A powered artificial leg needs a short column between its ankle and knee modules. It also houses the load sensor.

Heights are from the underside of the ankle pyramid's flange.

- Bottom: sits on a dome of 24 mm radius. Four M8 set screws bear on the pyramid's flanks at 19.4 mm, on the diagonals; their outer ends slope down 8°. Allow 7° of tilt, but only 4.5° to the rear, where the clamp round the tube then meets the motor.
- Top: a 30 mm clamp bore holds it from 49 to 82 mm.
- A 30 mm motor stands parallel, its axis 38 mm behind.
- A strain-gauge band, 6 mm wide, is bonded inside a 25 mm bore. Its wires leave on the inner side.
- Load: 1350 N along the leg, with about 135 N m of bending.
- Cut to each wearer's height; ten a year.

One turned piece of 7075 serves as both tube and pyramid cup, so no joint lies beside the load sensor. The tube is 29.97 mm outside and 25 mm inside. Its section modulus is about 1,360 mm³, so 135 N m gives 100 MPa.

The cup grows to 40 mm, which leaves 6.5 mm of wall for each M8 thread. Its 27 mm bore gives the pyramid room to tilt, and a spherical rim sits on the dome.

Flats 36 mm apart trim the cup where there are no set screws. The rear one leaves 5 mm to the motor. The inner one carries a 2.5 mm hole for the gauge wires, near the plane where fore-and-aft bending is least. A tapered, blended step joins cup and tube. The plain upper end can be cut to length.

The part in build123d (millimetres):

```python
"""Pylon."""

import math
from build123d import *

LINE_X = 6  # pylon and ankle axis, behind the knee axis
KNEE_DRIVE, ANKLE_DRIVE = (1, -142.5), (LINE_X, -301)  # shoulders of the ball screws
PIN_CHAMFER = 0.5
FLANGE_T = 5
DOME_R = 24
DOME_D = 38
BOSS_D = 19
NECK = 13
FLANK = 8
GRIP_H = 7
GRIP_D = 8
CUP_D, CUP_BORE, CUP_SEAT, CUP_DEPTH, CUP_EDGE = 40, 27, 32, 26, 2
DOME_CENTRE = FLANGE_T - math.sqrt(DOME_R**2 - DOME_D**2 / 4)
PYLON_D, PYLON_BORE, PYLON_PLAY = 30, 25, 0.03
PYLON_HEAD, PYLON_NECK, PYLON_BLEND, PYLON_FLATS = 29, 34, 4, 36
PYLON_TURN = 45  # its set screws stand on the diagonals, where a key passes the ankle motor
GAUGE_HOLE = 2.5
GAUGE_HOLE_AT = 27.5
SLEEVE_FLOOR = 2
KNEE_FRAME = (-22, 43, -40.5)
ANKLE_FLANGE_AT = -34
DOWN = (Align.CENTER, Align.CENTER, Align.MAX)
UP = (Align.CENTER, Align.CENTER, Align.MIN)


def dome(r):
    """Height of the pyramid's dome at a radius."""
    return DOME_CENTRE + math.sqrt(DOME_R**2 - r**2)


def shape(corners, radius=0):
    """A sketch through corners (x, y) or (x, y, radius)."""
    with BuildSketch() as sketch:
        Polygon(*[c[:2] for c in corners], align=None)
        for c in corners:
            if r := (c[2] if len(c) > 2 else radius):
                fillet(sketch.vertices().sort_by_distance((*c[:2], 0))[0], r)
    face = sketch.sketch.face()
    return face if face.normal_at().Z > 0 else -face


def drill(d, depth, mouth=0):
    """A hole down from each location, with a 90 degree mouth."""
    Cylinder(d / 2, depth, align=DOWN, mode=Mode.SUBTRACT)
    if mouth:
        Cone(d / 2, mouth / 2, (mouth - d) / 2, align=DOWN, mode=Mode.SUBTRACT)


def turned(profile):
    """The face that is revolved about Z, from corners (radius, z)."""
    return Plane.XZ * shape(profile)


NECK_AT, CUP_RIM = dome(BOSS_D / 2), dome(CUP_SEAT / 2)
PYLON_TOP = KNEE_DRIVE[1] + KNEE_FRAME[2] - SLEEVE_FLOOR - ANKLE_DRIVE[1] + ANKLE_FLANGE_AT
GRIPS = [Rot(0, 0, a) * Pos(NECK / 2 + GRIP_H * math.tan(math.radians(FLANK)), 0, NECK_AT + GRIP_H) * Rot(0, 90 + FLANK, 0) for a in range(0, 360, 90)]
PYLON_CUP = Rot(0, 0, PYLON_TURN)


def cup_section():
    """The room for a pyramid: a spherical seat and a bore."""
    with BuildSketch(Plane.XZ) as cup:
        with BuildLine():
            Polyline((CUP_SEAT / 2, CUP_RIM), (0, CUP_RIM), (0, CUP_DEPTH), (CUP_BORE / 2, CUP_DEPTH), (CUP_BORE / 2, dome(CUP_BORE / 2)))
            RadiusArc((CUP_BORE / 2, dome(CUP_BORE / 2)), (CUP_SEAT / 2, CUP_RIM), DOME_R)
        make_face()
    return cup.sketch.face()


GAUGE_OUTLET = Plane((0, PYLON_FLATS / 2, GAUGE_HOLE_AT), z_dir=(0, 1, 0)).location

head, tube = CUP_D / 2, (PYLON_D - PYLON_PLAY) / 2
with BuildPart() as pylon:
    revolve(turned([(0, CUP_RIM), (head - CUP_EDGE, CUP_RIM), (head, CUP_RIM + CUP_EDGE), (head, PYLON_HEAD), (tube, PYLON_NECK, PYLON_BLEND), (tube, PYLON_TOP - PIN_CHAMFER),
                    (tube - PIN_CHAMFER, PYLON_TOP), (0, PYLON_TOP)]))
    Box(PYLON_FLATS, PYLON_FLATS, PYLON_TOP, align=UP, mode=Mode.INTERSECT)
    Hole(PYLON_BORE / 2)
    revolve(cup_section(), mode=Mode.SUBTRACT)
    with Locations(*[PYLON_CUP * grip for grip in GRIPS]):
        Cylinder(GRIP_D / 2, head, align=UP, mode=Mode.SUBTRACT)
    with Locations(GAUGE_OUTLET):
        drill(GAUGE_HOLE, PYLON_FLATS / 2)

result = pylon.part
```
